This is the last shaft of a robot wrist: it carries the tool and is driven by a bevel gear. Distances run back from the tool face, which follows ISO 9409-1-50-4-M6: 63 mm outside, 31.5 mm recess, four M6 and a 6 mm dowel on a 50 mm circle. A lip seal for a 48 mm shaft lies at 16.5 to 22.5 mm, a 40 × 65 × 10 crossed roller bearing at 25 to 35, a loose sleeve at 35 to 44, a 30 × 55 × 13 ball bearing at 44 to 57, a 1 mm shim, then the gear from 58 to 86.8 with a 19 mm hexagon bore. The tool weighs 25 kg, centred 105 mm ahead; peak torque is 70 N m, without backlash. Oil fills the gear side. 40 a year.

Everything slides on from the gear end, so the diameters step down that way: 63 mm at the tool, 48 for the seal, 40 and 30 for the bearings, then the hexagon. The 48 mm step backs the crossed roller bearing. A 0.5 mm × 45° chamfer on its edge could cut the seal's lip as it slides over, so that edge has a smooth lead-in 1 mm deep and 2.75 mm long, at 20°: it ends 22.25 mm behind the tool face, short of the lip's track, and leaves the bearing a 46 mm shoulder. Both bearing seats are ground 0.012 mm oversize for a light press.

The hexagon is 19.02 mm across flats, so the gear presses on without play. Torsion there is about 16 × 70,000/(π × 19³) = 52 MPa, modest for 42CrMo4. It runs 0.3 mm past the gear's back, so the gear seats on its shim. The shaft ends 0.5 mm short of the gear's front, so an M8 end screw clamps the whole stack.

The tool end is 16 mm thick. Its recess is 6 mm deep, and the M6 threads are 10 mm deep in solid steel. The piece is turned in two chuckings; the mill drills it and cuts the hexagon, the seats are ground and the steel is blackened.

CAD program (build123d, mm):

```python
"""Flange. The tool face is at z = 100 and looks to +z; the gear's end of the shaft is at z = 13.7."""

import math
from collections import defaultdict, namedtuple
from build123d import *

WRIST = 100
SEAT = 0.012
LEAD = 0.5  # lead-in chamfer
SHAFT_TAPER, BORE_TAPER = (1, 2.75), (1, 1.73)  # depth and length of the lead-ins for seals: 20 and 30 degrees
Metric = namedtuple("Metric", "pitch core clear head key sink")
M = {3: Metric(0.5, 2.5, 3.4, 5.5, 2.5, 6.5), 4: Metric(0.7, 3.3, 4.5, 7, 3, 8), 5: Metric(0.8, 4.2, 5.5, 8.5, 4, 10),
     6: Metric(1, 5, 6.6, 10, 5, 11), 8: Metric(1.25, 6.8, 9, 13, 6, 15), 10: Metric(1.5, 8.5, 11, 16, 8, 18),
     12: Metric(1.75, 10.2, 13.5, 18, 10, 20), 16: Metric(2, 14, 17.5, 24, 14, 26), 20: Metric(2.5, 17.5, 22, 30, 17, 33)}
Holes = namedtuple("Holes", "name plane spots d depth tap through sink ream", defaults=(0, True, None, False))
Cut = namedtuple("Cut", "name plane outline depth above fit seal", defaults=(0, 0, False, False))  # above: stock over the plane; seal: one slides into this fit
Disc = namedtuple("Disc", "d x y", defaults=(0, 0))
X, Y, Z = Vector(1, 0, 0), Vector(0, 1, 0), Vector(0, 0, 1)


def facing(way, x=0, y=0, z=0):
    """The plane through a point that looks along an axis. Its own axes are: +x (y, z), -x (-y, z), +y (-x, z), -y (x, z), +z (x, y), -z (x, -y)."""
    across, out = {"+x": (Y, X), "-x": (-Y, -X), "+y": (-X, Y), "-y": (X, -Y), "+z": (X, Z), "-z": (X, -Z)}[way]
    return Plane((x, y, z), across, out)


def polar(r, angle, x=0, y=0):
    return x + r * math.cos(math.radians(angle)), y + r * math.sin(math.radians(angle))


def bolt_circle(d, count, start=0.0, x=0, y=0):
    return [polar(d / 2, start + 360 * k / count, x, y) for k in range(count)]


def tapped(name, plane, spots, size, depth, through=False):
    return Holes(name, plane, spots, M[size].core, depth, size, through)


def reamed(name, plane, spots, d, depth, through=False):
    return Holes(name, plane, spots, d, depth, through=through, ream=True)


def drill_d(holes):
    return holes.d - holes.ream * (0.2 if holes.d <= 13 else 0.5)


def drill_depth(holes):
    """Blind threads are drilled three pitches deeper, blind reamed holes 1.5 mm."""
    return holes.depth + (0 if holes.through else 3 * M[holes.tap].pitch if holes.tap else 1.5 * holes.ream)


def sized_depth(holes):
    """A reamer goes a little further than the pin."""
    return holes.depth + holes.ream * (0.5 if holes.through else 1)


def outline_of(*outlines):
    """The sketch of discs and patches together."""
    alike = defaultdict(list)
    for o in outlines:
        if isinstance(o, Disc):
            alike[o.d, 0, 0].append((o.x, o.y))
        else:
            alike[o.x1 - o.x0, o.y1 - o.y0, o.r].append(((o.x0 + o.x1) / 2, (o.y0 + o.y1) / 2))
    with BuildSketch() as sketch:
        for (w, h, r), middles in alike.items():
            with Locations(middles):
                RectangleRounded(w, h, r) if r else Rectangle(w, h) if h else Circle(w / 2)
    return sketch.sketch


def hexagon(across):
    with BuildSketch() as sketch:
        RegularPolygon(across / 2, 6, major_radius=False)
    return sketch.sketch


def revolved(profile):
    """A solid of revolution about z from (diameter, z) corners."""
    with BuildPart() as part:
        revolve(Face(Wire.make_polygon([(d / 2, 0, z) for d, z in profile])), Axis.Z)
    return part.part


def pad(plane, outline, height, draft=0.0, mode=Mode.ADD):
    """Extrudes a disc, patch or sketch from a plane, in the part being built."""
    sketch = outline_of(outline) if isinstance(outline, tuple) else outline
    extrude(plane * sketch, height, taper=draft, mode=mode)


def hole_shape(holes):
    d = holes.tap or holes.d
    mouth = [(holes.sink[0], 0), (holes.sink[0], -holes.sink[1]), (d, -holes.sink[1])] if holes.sink else [(d, 0)]
    if holes.through:
        return revolved([(0, 0), *mouth, (d, -holes.depth), (0, -holes.depth)])
    pilot, full, deep = drill_d(holes), sized_depth(holes), drill_depth(holes)
    runout = [(pilot, -full), (pilot, -deep)] if deep > full else []
    return revolved([(0, 0), *mouth, (d, -full), *runout, (0, -deep - 0.3 * pilot)])


def cut_shape(cut):
    o = cut.outline
    if cut.fit:
        deep, long = BORE_TAPER if cut.seal else (LEAD, LEAD)
        return cut.plane.location * Pos(o.x, o.y) * revolved([(0, 0), (o.d + 2 * deep, 0), (o.d, -long), (o.d, -cut.depth), (0, -cut.depth)])
    floor = cut.plane.offset(-cut.depth) * (outline_of(o) if isinstance(o, tuple) else o).face()
    return Solid.extrude(floor, cut.plane.z_dir * (cut.depth + cut.above))


def machine(features):
    """Cuts faces, seats, pockets and holes from the part being built."""
    if cuts := [cut_shape(f) for f in features if isinstance(f, Cut)]:
        add(cuts, mode=Mode.SUBTRACT)
    if holes := [f.plane.location * Pos(*spot) * hole for f in features if isinstance(f, Holes) for hole in [hole_shape(f)] for spot in f.spots]:
        add(holes, mode=Mode.SUBTRACT)


Round = namedtuple("Round", "z0 outside inside tapers", defaults=((), ()))


def contour(z0, steps, side, tapers=()):
    """The corners of a stepped outside (side 1) or bore (-1), with a lead-in on every edge that stands out."""
    corners = []
    for k, (d, z) in enumerate(steps):
        for n, end, inward in ((k - 1, z0, 1), (k + 1, z, -1)):
            rise = side * (d - steps[n][0]) if 0 <= n < len(steps) else math.inf
            deep, long = SHAFT_TAPER if end in tapers else (rise / 2, 1) if rise <= 1.5 else [min(LEAD, rise / 4)] * 2
            foot = [(d - 2 * side * deep, end)] if rise > 2 * deep + 0.3 else []
            corners += [(d, end)] if not d or rise <= 0 else [*foot, (d, end + inward * long)][::inward]
        z0 = z
    return corners


def turned(piece):
    inside = piece.inside or [(0, piece.outside[-1][1])]
    return revolved(contour(piece.z0, piece.outside, 1, piece.tapers) + contour(piece.z0, inside, -1)[::-1])


Bevel = namedtuple("Bevel", "teeth mate front back hub hexagon screw")
BEVEL_GEAR = Bevel(24, 15, 13.2, 42, 38, 19, 8)
HEX_GRIP = 0.02


def hex_end(b):
    return b.back + 0.3


def bevel_thread(b):
    return tapped("end screw", facing("-z", z=b.front + 0.5), [(0, 0)], b.screw, 2.5 * b.screw)


J6_BEARING = (40, 65, 10)
J6_SEAL = (48, 62, 6)
J6_JOURNAL = J6_BEARING[0] + SEAT
GEAR_BEARING = (30, 55, 13)
GEAR_JOURNAL = GEAR_BEARING[0] + SEAT
FLANGE_D, FLANGE_PILOT, FLANGE_CIRCLE = 63, 31.5, 50
FLANGE = Round(BEVEL_GEAR.front + 0.5, [(21.6, hex_end(BEVEL_GEAR)), (GEAR_JOURNAL, 65.5), (J6_JOURNAL, 75), (J6_SEAL[0], 84), (FLANGE_D, WRIST)], [(0, WRIST - 6), (FLANGE_PILOT, WRIST)], [75])  # the seal's lip slides over the edge at 75
FLANGE_THREADS = tapped("tool screws", Plane.XY.offset(WRIST), bolt_circle(FLANGE_CIRCLE, 4, 45), 6, 10)
FLANGE_DOWEL = reamed("tool dowel", Plane.XY.offset(WRIST), [(0, FLANGE_CIRCLE / 2)], 6, 6)
FLANGE_FEATURES = [FLANGE_THREADS, FLANGE_DOWEL, bevel_thread(BEVEL_GEAR)]
piece = FLANGE
b = BEVEL_GEAR
features = FLANGE_FEATURES

with BuildPart() as part:
    add(turned(piece))
    pad(Plane.XY, outline_of(Disc(b.hub)) - hexagon(b.hexagon + HEX_GRIP), hex_end(b), mode=Mode.SUBTRACT)
    machine(features)

result = part.part
```
